Three of these tie a stack of electrodes to a flange through springs. Each stud also acts as the stop for its nut. Measured from the stud's foot, z = 0:

- Flange: blind M3 hole with a flat floor at z = 0 and its mouth at z = 6.3, tapped from the mouth down to z = 0.8.
- Nut: M3 hole from z = 64.7, tapped to z = 70.2. Its flat floor must stop on the stud at z = 71, and a 1.4 mm vent leads out of that floor.
- Insulating bushings with 3.2 mm bores at z = 6.3 to 12.3 and 60.3 to 66.3. The bores widen to 4.4 mm at z = 6.3 to 9.3 and 63.3 to 66.3; the upper one takes the end of the nut's 4.2 mm shank.
- Between them, a 7.5 kV electrode is laid out for a rod no thicker than 3 mm.
- Tension 25 N, plus the torque of a user who tightens the nut against the stop.
- Neither blind hole may trap gas. Assembly is with a small spanner, before the stack goes on.
- 250 °C in vacuum; 900 a year.

The stud's length is what sets the nut, so both ends must bottom on their tips and not on thread run-out. Each end has a dog point 2.2 mm across and 1.5 mm long. The thread then stops 0.7 mm short of where the tapping ends, with about 4.4 mm of full thread engaged. Overall length is 71 mm.

The spring's 25 N is only about 5 MPa in an M3 thread. The user's hand on the nut is the harder load, so the stud is 17-4PH, a strong stainless steel. It is made from 3 mm ground rod, turned and threaded at the ends, then passivated.

A flat 0.35 mm deep and 8 mm long vents the flange hole past its mouth. A small flat on the upper point keeps the nut's vent open. Two flats, 2.5 mm apart and 4 mm long, take the spanner from z = 14.

The part in build123d (millimetres):

```python
"""Stud."""

from build123d import *

M3 = 3
STUD_L = 71
POINT_D, POINT_L = 2.2, 1.5  # long dog points keep the stud's threads out of the tap's run-out in flange and nut
VENT_FLAT_L, VENT_FLAT_DEPTH = 8, 0.35  # vents the stud's blind hole
POINT_FLAT_DEPTH = 0.5  # keeps the nut's vent open
SPANNER_AF, SPANNER_Z, SPANNER_L = 2.5, 14, 4  # between the lower bushing and the 7.5 kV electrode
ON_BASE = (Align.CENTER, Align.CENTER, Align.MIN)

with BuildPart() as stud:
    with Locations((0, 0, STUD_L / 2)):
        Cylinder(M3 / 2, STUD_L - 2 * POINT_L)
        chamfer(stud.edges().filter_by(GeomType.CIRCLE), (M3 - POINT_D) / 2)
        Cylinder(POINT_D / 2, STUD_L)
    with Locations((M3 - VENT_FLAT_DEPTH, 0)):
        Box(M3, M3, VENT_FLAT_L, align=ON_BASE, mode=Mode.SUBTRACT)
    with Locations((POINT_D - POINT_FLAT_DEPTH, 0, STUD_L)):
        Box(POINT_D, POINT_D, POINT_L, mode=Mode.SUBTRACT)
    with Locations((0, 0, SPANNER_Z)), PolarLocations((SPANNER_AF + M3) / 2, 2):
        Box(M3, M3, SPANNER_L, align=ON_BASE, mode=Mode.SUBTRACT)

result = stud.part
```
